Carry 7.5 A from a heater terminal to a plug contact inside an ultra-high-vacuum pump that is baked at 450 °C. An M2 screw and nut, 4 mm across flats, clamp the part at the terminal; taking that axis and the part's underside there as datum, the nickel contact stands 27.8 mm away with its top 8.2 mm lower and a 1.8 mm bore open upward, and a 0.6 mm tantalum heater wire ends just under the datum plane, 3.4 mm from the terminal's axis and square to the line to the contact. The wire lies to the left at one terminal and to the right at the other, its current must not depend on the clamp, and the contact must be able to shift a little as the plug finds its pins and the frame grows; 400 a year.

One end is clamped and the other welded into the contact, so the length between them has to give. I use an arm 1.4 mm wide and 1 mm thick. Over its free 25.3 mm it yields vertically at about 4.5 N/mm (3 x 207,000 x 0.117 / 25.3³). The section carries 7.5 A / 1.4 mm² = 5.4 A/mm².

The arm turns down at an inner radius of 1.5 mm and dips 3 mm into the contact. Its diagonal is 1.72 mm, so it enters the 1.8 mm bore without being reduced.

At the terminal, a cross-piece 5 mm wide and 11 mm long has a 2.4 mm hole for the screw. Its ears reach past the nut on both sides. The heater wire is welded to one of them, so no current depends on the clamp, and the same part fits the left-hand and right-hand terminals. Fillets of 1 mm join arm and cross-piece.

Nickel welds to the nickel contact. The low-carbon grade is ordered because it stays ductile above 315 °C. The blank is laser-cut and bent once, then tumbled.

The part in OpenSCAD (millimetres):

```openscad
// Lead. A soft, narrow arm of about 4.5 N/mm: the plug finds its pins and follows the cage's growth without straining them.

$fn = 96;
eps = 0.01;

FLANGE_T = 10;
RECESS_DEPTH = 1.2;
HUB_H = 6;
STACKS = 6;
STACK_R = 31;
PLATE_T = 2;
STANDOFF_H = 10.4;
POST_H = 13;
TERMINAL_Y = 9.5;
BUSH_L = 3.7;
BUSH_NECK_L = 2.3;
// the heater wires are welded to the ears
LINK_W = 5;
LINK_T = 1;
LINK_EAR = 3;
LEAD_W = 1.4;
LEAD_BEND = 1.5;
PLUG_H = 6;
CONTACT_L = 10;
CONTACT_BORE = 1.8;
LEAD_DIP = 3;
SHELL_H = 22;
PIN_D = 1.6;
PIN_R = 5.6;
POWER_ANGLES = [45, 135];
Z_FACE = SHELL_H + HUB_H + FLANGE_T;
Z_FLOOR = Z_FACE - RECESS_DEPTH;
Z_STANDOFF = Z_FLOOR + PLATE_T;
Z_FRAME = Z_STANDOFF + STANDOFF_H;
Z_SHIELD = Z_FRAME + PLATE_T;
Z_DECK = Z_SHIELD + POST_H;
Z_SEAT = Z_DECK + PLATE_T;
Z_BUSH = Z_SEAT - BUSH_NECK_L - BUSH_L;
Z_LINK = Z_BUSH - LINK_T;
Z_PLUG = Z_STANDOFF + (STANDOFF_H - PLUG_H) / 2;

function polar(r, angle) = r * [cos(angle), sin(angle)];

// A point of stack k, in the cage's coordinates.
function on_stack(k, x, y) =
    let (a = 360 / STACKS * k)
    polar(STACK_R + x, a) + polar(y, a + 90);

TERMINALS = [[0, TERMINAL_Y], [0, -TERMINAL_Y]];
M2_HOLE = 2.4;
CONTACT_R = PIN_R + (CONTACT_BORE - PIN_D) / 2;  // each screw draws its contact against the pin
LEAD_DROP = Z_LINK - (Z_PLUG + CONTACT_L - LEAD_DIP);
LEADS = [for (k = [0, 1])
    [on_stack(k + 1, TERMINALS[k][0], TERMINALS[k][1]), polar(CONTACT_R, POWER_ANGLES[k])]];

LEAD_RUN = norm(LEADS[0][1] - LEADS[0][0]) - LINK_T / 2 - LEAD_BEND;

module lead_outline(length) {
    difference() {
        offset(r = -LINK_T) offset(delta = LINK_T) {
            hull()
                for (y = [-LINK_EAR, LINK_EAR])
                    translate([0, y]) circle(d = LINK_W);
            translate([0, -LEAD_W / 2]) square([length, LEAD_W]);
        }
        circle(d = M2_HOLE);
    }
}

// Side view of the bend and the leg below it, with x along the arm and y up.
module leg_profile() {
    steps = $fn / 4;
    centre = [LEAD_RUN, -LEAD_BEND];
    polygon(concat(
        [[LEAD_RUN - eps, 0], [LEAD_RUN - eps, LINK_T]],
        [for (i = [0:steps]) centre + polar(LEAD_BEND + LINK_T, 90 - 90 * i / steps)],
        [[LEAD_RUN + LEAD_BEND + LINK_T, -LEAD_DROP], [LEAD_RUN + LEAD_BEND, -LEAD_DROP]],
        [for (i = [0:steps]) centre + polar(LEAD_BEND, 90 * i / steps)]
    ));
}

union() {
    linear_extrude(LINK_T) lead_outline(LEAD_RUN);
    rotate([90, 0, 0])
        linear_extrude(LEAD_W, center = true) leg_profile();
}
```
